- Soft tread for the fixed wheels of a shopping basket, which must roll quietly on tile.
- It sits on a PP rim 18 mm wide and 42 mm in diameter at the middle, narrowing by 1.5° towards both edges.
- Round the middle of the rim runs a ridge 2 mm wide and 45 mm in diameter, broken by eight gaps.
- The wheel's axis is 25 mm above the floor.
- One wheel may carry 150 N, and is dragged sideways when the basket turns.
- Two per basket, 100,000 a year.

Sideways drag would work a stretched-on ring loose, so the tyre is moulded over the rim in TPE-S, a soft grade that fuses to PP. The material also flows over the ridge and into its eight gaps, which hold the tyre mechanically if the bond is weak in places.

The axle height gives the 50 mm outside diameter. That leaves 4 mm of tread over the rim and 2.5 mm over the ridge. The tread covers the full 18 mm of the rim to spread the load. Its outer edges are rounded to 3 mm, so it has no sharp corner to catch on tile joints when the basket turns. Noise is to be tested on a shop floor.

The model, in CadQuery:

```python
"""Tyre."""

from math import radians, tan
import cadquery as cq

DRAFT = 1
WHEEL_D = 50
WHEEL_W = 18
TREAD = 4
TREAD_R = 3
HUB_L, RIDGE, RIDGE_W, RIDGE_GAPS = 24, 1.5, 2, 8


def slope(angle):
    return tan(radians(angle))


def make_wheel_core():
    r, lean = WHEEL_D / 2 - TREAD, HUB_L / 2 * slope(DRAFT)
    core = (
        cq.Workplane("XZ")  # ridge and rim
        .polyline([
            (0, -WHEEL_W / 2), (r - lean, -WHEEL_W / 2), (r, -RIDGE_W / 2), (r + RIDGE, -RIDGE_W / 2),
            (r + RIDGE, RIDGE_W / 2), (r, RIDGE_W / 2), (r - lean, WHEEL_W / 2), (0, WHEEL_W / 2),
        ])
        .close()
        .revolve(360, (0, 0, 0), (0, 1, 0))
    )
    gaps = (  # gaps in the ridge key the tyre
        cq.Workplane("XY")
        .polarArray(r + 2 * RIDGE, 180 / RIDGE_GAPS, 360, RIDGE_GAPS)
        .circle(1.8 * RIDGE)
        .extrude(RIDGE_W / 2, both=True)
    )
    return core.cut(gaps)


def tread(d, width):
    return (
        cq.Workplane("XY")
        .workplane(offset=-width / 2)
        .circle(d / 2)
        .extrude(width)
        .edges("%CIRCLE")
        .fillet(TREAD_R)
    )


result = tread(WHEEL_D, WHEEL_W).cut(make_wheel_core())
```
